- One side of the square frame at the centre of a crop-spraying drone. One piece must fit all four sides; 1,600 a year.
- Datum: middle of the length, centre of the section.
- Corner pieces: their shoulders stand 260 mm apart. A spigot 25.6 wide and 75.6 mm high enters each end by 37 mm and is glued. Upright M5 bolts pass through at 101 and 122 mm either side of the middle.
- Tray on top: M4 rivet nuts, needing 6 mm holes, 60 mm either side of the middle.
- Tank hangers lie against the inner side, at the middle or 88 mm to either side, depending on the place. Each takes two level M5 screws with 8.5 mm heads, 24 mm below and 32 mm above centre, driven from outside.
- Worst load: 305 N m of upright bending.
- Rain and fertiliser.

The spigots set the inside: 26 by 76 mm leaves a glue line of 0.2 mm all round. Walls of 2 mm make a 30 by 80 mm box, sawn from 6061-T6 section to 260 mm. It needs no milling, only a drilling jig, and is anodised against fertiliser.

The hangers' screws would crush a hollow box if they clamped both webs. So the outer web has 9.5 mm holes that let the heads through, and the inner web has 5.5 mm holes on which they bear. All three hanger positions are drilled in every beam, which keeps it to one piece for four places.

Those holes make the weakest section, at about 7,000 mm³. Under 305 N m it sees 44 MPa, far below the alloy's yield. The tray's holes go through the top wall only.

The part in build123d (millimetres):

```python
"""Beam."""

from build123d import *

DOWN = (0, 0, -1)
PITCH = {3: 0.5, 4: 0.7, 5: 0.8, 6: 1, 8: 1.25, 10: 1.5, 12: 1.75, 16: 2}
SIDES = (1, -1)


def holes(d, depth, along, places, kind="drill"):
    """Rows of a hole table. kind: "drill", "ream" or "tap"; depth: of the full diameter, from the mouth."""
    return [dict(d=d, depth=depth, along=tuple(along), at=tuple(at), kind=kind) for at in places]


BEAM_W = 30
BEAM_H = 80
BEAM_WALL = 2
BEAM_L = 260
BEAM_BOLTS = (122, 101)
TRAY_SCREW_X = 60
SIDE_CELL_Y = 88
BRACKET_SCREWS = (16, 72)
BEAM_HOLES = ([row for j in SIDES for row in holes(5.5, 4, (0, 0, -j), [(s * x, 0, j * BEAM_H / 2) for s in SIDES for x in BEAM_BOLTS])]
              + holes(6, 4, DOWN, [(s * TRAY_SCREW_X, 0, BEAM_H / 2) for s in SIDES])
              + [row for d, j in ((5.5, -1), (9.5, 1))  # the heads of the brackets' screws pass the outer web and bear on the inner one
                 for row in holes(d, 4, (0, -j, 0), [(x, j * BEAM_W / 2, z - BEAM_H / 2) for x in (0, SIDE_CELL_Y, -SIDE_CELL_Y) for z in BRACKET_SCREWS])])


def drill(table):
    """Cuts the holes of a table; a tapped or reamed hole has its pilot and the drill's point under it."""
    for row in table:
        r, depth = row["d"] / 2, row["depth"]
        core, extra = pilot(row)
        steps = [(r, -1), (r, depth)] + ([(core / 2, depth), (core / 2, depth + extra)] if extra else [])
        tool = Solid.revolve(Face(Wire.make_polygon([(x, 0, z) for x, z in [(0, -1), *steps, (0, depth + extra + 0.3 * core)]])), 360, Axis.Z)
        add(Plane(row["at"], z_dir=row["along"]).location * tool, mode=Mode.SUBTRACT)


def pilot(row):
    """The drill of a hole, and how much deeper it goes than the tap or reamer."""
    if row["kind"] == "tap":
        return round(row["d"] - PITCH[row["d"]], 1), 2 * PITCH[row["d"]]
    return (round(row["d"] - 0.2, 1), 1) if row["kind"] == "ream" else (row["d"], 0)


with BuildPart() as beam:
    with BuildSketch(Plane.YZ):
        Rectangle(BEAM_W, BEAM_H)
        Rectangle(BEAM_W - 2 * BEAM_WALL, BEAM_H - 2 * BEAM_WALL, mode=Mode.SUBTRACT)
    extrude(amount=BEAM_L / 2, both=True)
    drill(BEAM_HOLES)

result = beam.part
```
